A checkweigher's weighing conveyor stands on two cross bars, which are weighed with it; lightness helps the scale settle. In mm, x from the belt's middle, z up from the roller axles:

- Two scale posts, tapped M6, support each bar at x ±37, z −57.
- Keep clear of the housing's lid, top at z −72 out to x ±92, and of rails, top at z −105.
- Side walls of the conveyor's support lie against the ends at x ±135: M6 at z −39 and −78.
- The removable belt bed rests at z −12.7 and is located by 5 mm dowels at x ±128.5, 12 deep.
- The belt, 225 wide, returns between with its underside at z −17. Leave 10 round it.
- Load on one bar: half of 102 N, and a 30 N pack.
- Wet area, hosed daily. 600 a year.

Since the bar is weighed, I mill it from 12.7 mm 6061-T6. It comes to about 0.32 kg, where steel would be 0.95 kg.

The shape follows what it must avoid. A chord 30 mm high runs 10 mm under the returning belt and 15 mm above the lid. At each end a horn, 12 mm wide, rises beside the belt to carry the bed and its dowel. A leg goes down outside the lid to z = −91, because the lower wall screw sits at −78. The leg is 20 mm wide: the M6 hole with 14 mm of thread ends just inside it.

At 81 N, each horn bends the chord with 40.5 × 91.5 = 3.7 N·m at the post. The upright bolt hole leaves 6.1 mm of thickness there, so the stress is 3700/(6.1 × 30²/6) = 4 MPa.

Two cross holes at x = ±60 hold the bar in its milling fixture.

The part in FreeCAD (millimetres):

```python
"""Scale cross bar. Stands on two load posts"""

import FreeCAD as App
import Part
from FreeCAD import Vector

X, Y, Z = Vector(1, 0, 0), Vector(0, 1, 0), Vector(0, 0, 1)
SIDES = (1, -1)
THIN = 1.52
SHEET = 3.04
PITCH = {3: 0.5, 4: 0.7, 5: 0.8, 6: 1, 8: 1.25, 10: 1.5, 16: 2}
CLEAR = {3: 3.4, 4: 4.5, 5: 5.5, 6: 6.6, 8: 9}
DRILL_POINT, TAP_RUN = 0.3, 3  # a drill's cone in diameters; the hole beyond a thread in pitches
LIP_GAP = 5
JACK_H = 14
BED_X = 138
SUPPORT_H = 100
BAR_W, BAR_H = 15.875, 25.4
BAR_X = BED_X - THIN - BAR_W / 2
CROSS_T, CROSS_CHORD, CROSS_FOOT = 12.7, 30, JACK_H - LIP_GAP - SUPPORT_H
CROSS_HORN = 20
HORN_TIP = 12
WALL_SCREWS, WALL_THREAD = (-39, -78), 14
DOWEL_D = 5
DOWEL_DEEP = 12
DOWEL_SEAT_D = DOWEL_D - 0.02
DOWEL_PILOT = (4.8, DOWEL_DEEP + 1)
CROSS_FIXING_X = 60
CORNER_X = 37
LOAD_POST_L = 34
SCALE_BAR_FOOT = CROSS_FOOT + LOAD_POST_L


def drill(points, face_way, diameter, depth):
    """Holes into the face that looks along face_way."""
    return [Part.makeCylinder(diameter / 2, depth, point, face_way * -1) for point in points]


def blind(points, face_way, diameter, depth):
    """Holes that end in the drill's point."""
    tips = [
        Part.makeCone(diameter / 2, 0, DRILL_POINT * diameter, point - face_way * depth, face_way * -1)
        for point in points
    ]
    return drill(points, face_way, diameter, depth) + tips


def core(size):
    """The tap drill of a coarse thread."""
    return round(size - PITCH[size], 1)


def tap(points, face_way, size, depth):
    """Blind tapped holes, drilled deeper than the thread."""
    return drill(points, face_way, size, depth) + blind(points, face_way, core(size), depth + TAP_RUN * PITCH[size])


def dowel_seats(points, face_way, diameter=DOWEL_SEAT_D):
    """Drilled and reamed."""
    return blind(points, face_way, *DOWEL_PILOT) + drill(points, face_way, diameter, DOWEL_DEEP)


def scale_bar_blank():
    """The outline whose chord is raised over the scale's housing."""
    end, foot, under, top = BED_X - SHEET, CROSS_FOOT, SCALE_BAR_FOOT, -BAR_H / 2
    tip, leg, chord = HORN_TIP, CROSS_HORN, CROSS_CHORD
    half = [(end - leg, under), (end - leg, foot), (end, foot), (end, top), (end - tip, top), (end - tip, under + chord)]
    corners = half + [(-x, z) for x, z in reversed(half)]
    points = [Vector(x, -CROSS_T / 2, z) for x, z in corners]
    blank = Part.Face(Part.makePolygon(points + points[:1])).extrude(Y * CROSS_T)
    for (x, z), radius in ((half[0], 10), (half[-1], 8)):
        places = [Vector(side * x, 0, z) for side in SIDES]
        edges = [e for e in blank.Edges if any(e.CenterOfMass.distanceToPoint(p) < 0.001 for p in places)]
        blank = blank.makeFillet(radius, edges)
    return blank


def cross_fixing(foot):
    """The holes for the milling fixture, as (x, z)"""
    return [(side * CROSS_FIXING_X, foot + CROSS_CHORD / 2) for side in SIDES]


blank = scale_bar_blank()
foot = SCALE_BAR_FOOT
bolt_x = CORNER_X

end = BED_X - SHEET
holes = drill([Vector(x, CROSS_T / 2, z) for x, z in cross_fixing(foot)], Y, CLEAR[6], CROSS_T)
holes += drill([Vector(side * bolt_x, 0, foot) for side in SIDES], Z * -1, CLEAR[6], CROSS_CHORD)
holes += dowel_seats([Vector(side * BAR_X, 0, -BAR_H / 2) for side in SIDES], Z)
for side in SIDES:
    holes += tap([Vector(side * end, 0, z) for z in WALL_SCREWS], X * side, 6, WALL_THREAD)

bar = blank
for hole in holes:
    bar = bar.cut(hole)

result = bar.removeSplitter()
Part.show(result)
```
